This body closes the back of a motor's spring-applied brake and is its electromagnet's core; 1,000 a year, IP54. Distances run from the end face of the motor's shield, positive inward; angles are on an 80 mm circle. The shield has a 93 mm bore, a 100 mm boss and M5 threads at 30°, 150° and 270°. The released armature stops at 13.3 mm. Neighbours at that face: a potted coil 55.2 to 70.8 mm across and 10.5 deep, sunk 0.5 mm; six springs, 7.2 mm across, 13.2 long when fitted with a 0.2 mm air gap, 410 N together; three spacers with 5.42 × 2 mm pilots and M3 screws at 75°, 195° and 310°. A 27.7 mm hub turns down to 5.5 mm, with a circlip behind it that sweeps 21.5 mm and reaches to 4.5 mm, and its shaft passes through, 15 mm across at the hub and 12 mm behind it. Behind, an encoder foot, 67.96 mm across, seats at −2.5 with two M3 screws level with the axis on a 49 mm circle and a 3 mm dowel 17 mm below the axis. M4 release screws enter at 0° and 180°, where rubber plugs shut the holes in service; a 6.5 mm lead leaves upward at 5 mm.

The body must carry the coil's flux, so it is mild steel, turned from a billet and then milled for the coil, springs and holes.

A 92.92 mm spigot enters the shield, and a 98 mm flange, 6 mm thick, stops on its face. That fixes the pole face at 13.3 mm. The coil lies in a groove 11 mm deep with steel poles inside and outside it. The springs sit in the outer pole, in six pockets 7.5 mm across and 13 deep on an 81 mm circle, so they take no length of their own.

Three shallow seats centre the spacers over their M3 threads. The M5 holes are counterbored 5 mm from the back. A 30 mm room clears the turning hub and its circlip, and a 20 mm bore the shaft.

At the back, a 68 mm recess centres the encoder foot, and a loose dowel hole clocks it. O-ring grooves in the spigot and the recess keep water out of those two joints. The release holes run right through to the brake, so they need their plugs in service. The lead's hole opens outside the spigot's ring, so the coil and the lead must be sealed in with epoxy.

CAD program (FreeCAD, mm):

```python
"""Brake body.

The end face of the motor's shield is at z = -139; z points inward and y up. Angles run from +x toward +y, anticlockwise as one looks at the pole face.
"""

import math
import FreeCAD as App
import Part
from FreeCAD import Vector

EDGE, LEAD = 0.5, 1  # chamfer on an edge; chamfer that leads a seat or seal in
FIT = 0.04
DOWEL, DOWEL_PLAY = (3, 10), 0.2  # ISO 8734, held tight in the encoder's foot; play on this body's hole for it
PITCH = {2: 0.4, 2.5: 0.45, 3: 0.5, 4: 0.7, 5: 0.8, 6: 1, 12: 1.75}  # ISO 261 coarse
CLEAR = {2: 2.2, 2.5: 2.9, 3: 3.4, 4: 4.5, 5: 5.5, 6: 6.6, 12: 13}  # clearance holes
DRILL_POINT = 140
BRAKE_BOSS_END_Z = -139
BRAKE_FLOOR_Z = -112
BRAKE_D, BRAKE_END_Z = 98, -145
BRAKE_RECESS = (68, 3.5)
BRAKE_SCREW = 5
BRAKE_PCD = 80
BRAKE_COUNTERBORE = (9.5, 5)
RELEASE_SCREW = 4  # two screws of this size pull the armature back for towing
BRAKE_LEAD_Z = -134
BRAKE_SLEEVE_D = 6.5
BRAKE_BODY_D, BRAKE_BORE, HUB_ROOM_D, HUB_ROOM_Z = 93, 20, 30, -136
BRAKE_GAP, BRAKE_COIL = 0.2, (55, 71, 11)  # the coil pulls 650 N against 410 N of springs, and releases hot up to a gap of 0.4
BRAKE_CORD, BRAKE_GROOVE = 1.5, (1, 2, 1.15)  # O-rings on the spigot and under the encoder; a groove's start, width and depth, ISO 3601
MOUNT_RING_BORE = 23
PLATE_T, DISC_T, ARMATURE_T, PLATE_CLEAR = 3, 5, 5, 0.5
SPACER_SPIGOT = (5.5, 2)
SPACER_ANGLES = (75, 195, 310)
PLATE_SCREW = 3
PLATE_TAP = 8
SPRINGS = 6
SPRING_POCKET = (7.5, 13)
SPRING_PCD = 81
PLATE_Z = BRAKE_FLOOR_Z - PLATE_CLEAR - PLATE_T
DISC_Z = PLATE_Z - DISC_T
ARMATURE_Z = DISC_Z - ARMATURE_T
POLE_Z = ARMATURE_Z - BRAKE_GAP
MOUNT_SCREW = 3
MOUNT_PCD = 49
MOUNT_TAP = 7
MOUNT_DOWEL_R, MOUNT_DOWEL_OUT = 17, 3  # the mount goes on one way only, so the stored commutation angle holds
MOUNT_Z = BRAKE_END_Z + BRAKE_RECESS[1]


def polar(radius, angle):
    return radius * math.cos(math.radians(angle)), radius * math.sin(math.radians(angle))


def circle_of(pcd, count, start=0):
    return [polar(pcd / 2, start + 360 * k / count) for k in range(count)]


BRAKE_HOLES, RELEASE_HOLES = circle_of(BRAKE_PCD, 3, 30), circle_of(BRAKE_PCD, 2)
SPRING_HOLES, SPACER_HOLES = circle_of(SPRING_PCD, SPRINGS, 45), [polar(BRAKE_PCD / 2, a) for a in SPACER_ANGLES]
MOUNT_HOLES = circle_of(MOUNT_PCD, 2)
MOUNT_DOWEL = [(0, -MOUNT_DOWEL_R)]
ORIGIN, UP, DOWN = Vector(0, 0, 0), Vector(0, 0, 1), Vector(0, 0, -1)
THROUGH = POLE_Z - BRAKE_END_Z + 1


def half_section(profile):
    """A turned piece's half section through (diameter, z) corners; a third number chamfers that corner, or rounds it if negative."""
    points = [Vector(p[0] / 2, 0, p[1]) for p in profile]
    sizes = [p[2] if len(p) == 3 else 0 for p in profile]
    ends = []
    for k, corner in enumerate(points):
        back = (points[k - 1] - corner).normalize()
        ahead = (points[(k + 1) % len(points)] - corner).normalize()
        ends.append((corner + back * abs(sizes[k]), corner + ahead * abs(sizes[k])))
    edges = []
    for k, (start, end) in enumerate(ends):
        edges.append(Part.makeLine(ends[k - 1][1], start))
        if sizes[k] > 0:
            edges.append(Part.makeLine(start, end))
        elif sizes[k] < 0:
            # the corners are square
            centre = start + end - points[k]
            middle = centre + (points[k] - centre).normalize() * -sizes[k]
            edges.append(Part.Arc(start, middle, end).toShape())
    return Part.Face(Part.Wire(edges))


def turned(section):
    return section.revolve(ORIGIN, UP, 360)


def groove(d1, d2, z, width):
    """The half section of a groove between two diameters, from z upward."""
    return half_section([(d1, z), (d2, z), (d2, z + width), (d1, z + width)])


def drilled_depth(size, depth):
    """A blind thread is drilled on for the tap's lead."""
    return depth + 1.6 * PITCH[size]


def tapped_hole(size, depth):
    """The room of a blind tapped hole, from z = 0 down."""
    core, deep = size - PITCH[size], drilled_depth(size, depth)
    point = core / 2 / math.tan(math.radians(DRILL_POINT / 2))
    return turned(half_section([(0, 0), (size, 0), (size, -depth), (core, -depth), (core, -deep), (0, -deep - point)]))


def plain_hole(d, depth):
    """The room of a plain round hole, from z = 0 down."""
    return Part.makeCylinder(d / 2, depth, ORIGIN, DOWN)


def facing(z, points, way=1):
    """Places at station z that look inward (way 1) or out at the back (way -1)."""
    turn = App.Rotation(Vector(1, 0, 0), 0 if way > 0 else 180)
    return [App.Placement(Vector(x, y, z), turn) for x, y in points]


def cut_at(shape, places, room):
    for place in places:
        shape = shape.cut(room.transformed(place.toMatrix()))
    return shape


BRAKE_SPIGOT_D, BRAKE_CORD_Z = BRAKE_BODY_D - 2 * FIT, POLE_Z - BRAKE_GROOVE[0] - BRAKE_GROOVE[1]
BRAKE_BODY = [(BRAKE_SPIGOT_D, POLE_Z, EDGE), (BRAKE_SPIGOT_D, BRAKE_BOSS_END_Z), (BRAKE_D, BRAKE_BOSS_END_Z, EDGE), (BRAKE_D, BRAKE_END_Z, LEAD), (BRAKE_RECESS[0], BRAKE_END_Z, EDGE),
              (BRAKE_RECESS[0], MOUNT_Z), (BRAKE_BORE, MOUNT_Z, EDGE), (BRAKE_BORE, HUB_ROOM_Z), (HUB_ROOM_D, HUB_ROOM_Z, -EDGE), (HUB_ROOM_D, POLE_Z, EDGE)]
MOUNT_GROOVE_D = MOUNT_RING_BORE + BRAKE_CORD  # its middle
SPACER_SEAT = (SPACER_SPIGOT[0], SPACER_SPIGOT[1] + EDGE)
MOUNT_DOWEL_LOOSE = (DOWEL[0] + DOWEL_PLAY, MOUNT_DOWEL_OUT + EDGE)

body = turned(half_section(BRAKE_BODY))
body = body.cut(turned(groove(BRAKE_COIL[0], BRAKE_COIL[1], POLE_Z - BRAKE_COIL[2], BRAKE_COIL[2])))
body = body.cut(turned(groove(BRAKE_BODY_D - 2 * BRAKE_GROOVE[2], BRAKE_BODY_D, BRAKE_CORD_Z, BRAKE_GROOVE[1])))
body = body.cut(turned(groove(MOUNT_GROOVE_D - BRAKE_GROOVE[1], MOUNT_GROOVE_D + BRAKE_GROOVE[1], MOUNT_Z, BRAKE_GROOVE[2])))

body = cut_at(body, facing(POLE_Z, SPACER_HOLES), plain_hole(*SPACER_SEAT))
body = cut_at(body, facing(POLE_Z, SPACER_HOLES), tapped_hole(PLATE_SCREW, PLATE_TAP))
body = cut_at(body, facing(MOUNT_Z, MOUNT_DOWEL, -1), plain_hole(*MOUNT_DOWEL_LOOSE))
body = cut_at(body, facing(POLE_Z, SPRING_HOLES), plain_hole(*SPRING_POCKET))
body = cut_at(body, facing(BRAKE_END_Z, BRAKE_HOLES, -1), plain_hole(*BRAKE_COUNTERBORE))
body = cut_at(body, facing(BRAKE_END_Z, BRAKE_HOLES, -1), plain_hole(CLEAR[BRAKE_SCREW], THROUGH))
body = cut_at(body, facing(BRAKE_END_Z, RELEASE_HOLES, -1), plain_hole(CLEAR[RELEASE_SCREW], THROUGH))
body = cut_at(body, facing(MOUNT_Z, MOUNT_HOLES, -1), tapped_hole(MOUNT_SCREW, MOUNT_TAP))
body = body.cut(Part.makeCylinder(BRAKE_SLEEVE_D / 2, BRAKE_D / 4, Vector(0, BRAKE_COIL[1] / 2 - 1, BRAKE_LEAD_Z), Vector(0, 1, 0)))

result = body.removeSplitter()
Part.show(result)
```
